Between a robot's fixed plinth and the post of its turning arm there is a ring of screw heads to hide and guard. This part turns with the post and covers them. Heights count from its lower edge, 0.5 mm above the plinth; the turning axis is the centre.

- The post stands on it at a height of 14 mm. Its foot is 36 x 26 mm, with M3 threads at (±13, ±8.5).
- A 20 mm shaft passes through into the post and carries the arm's load.
- The screw heads lie on a 46 mm circle, are 4.5 mm across and rise to 2 mm.
- The plinth's flat roof ends 39 mm from the axis.
- It turns ±170° without touching, in rain and grit.
- 100 a year.

The shaft carries the arm, so this part only has to stay centred, clear the plinth and stand up to knocks. A hollow cone does that: 70 mm across at the foot, which keeps 4 mm inside the edge of the roof, and 56 mm at the top.

The top is 4 mm thick. A bore of 20.02 mm centres it on the shaft, and four 3.4 mm holes let M3 screws come up from inside into the post. No screw shows outside.

Below that it is hollow, 52 mm wide at the top and 56 at the foot. The screw heads reach 50.5 mm across, so they pass with more than 2 mm to spare all round.

It is turned from 6061 bar: cone and bore first, then the hollow from soft jaws. Anodising guards it against the wet.

The model, in CadQuery:

```python
"""Turret."""

import cadquery as cq

TURRET_HEIGHT = 14
POST_SCREWS = [(x, y) for x in (-13, 13) for y in (-8.5, 8.5)]
JOINT_SHAFT_D = 20
CLEARANCE = {2: 2.4, 2.5: 2.9, 3: 3.4, 4: 4.5, 5: 5.5, 6: 6.6}


def make_turret():
    bore_r = (JOINT_SHAFT_D + 0.02) / 2
    ceiling = TURRET_HEIGHT - 4
    chamfer = 0.5
    profile = [
        (28, 0),
        (35, 0),
        (35, 1.5),
        (28, TURRET_HEIGHT),
        (bore_r, TURRET_HEIGHT),
        (bore_r, ceiling + chamfer),
        (bore_r + chamfer, ceiling),
        (26, ceiling),
    ]
    turret = cq.Workplane("XZ").polyline(profile).close().revolve(360, (0, 0), (0, 1))
    return (
        turret.copyWorkplane(cq.Workplane("XY", origin=(0, 0, TURRET_HEIGHT)))
        .pushPoints(POST_SCREWS)
        .hole(CLEARANCE[3], 4)
    )


result = make_turret()
```
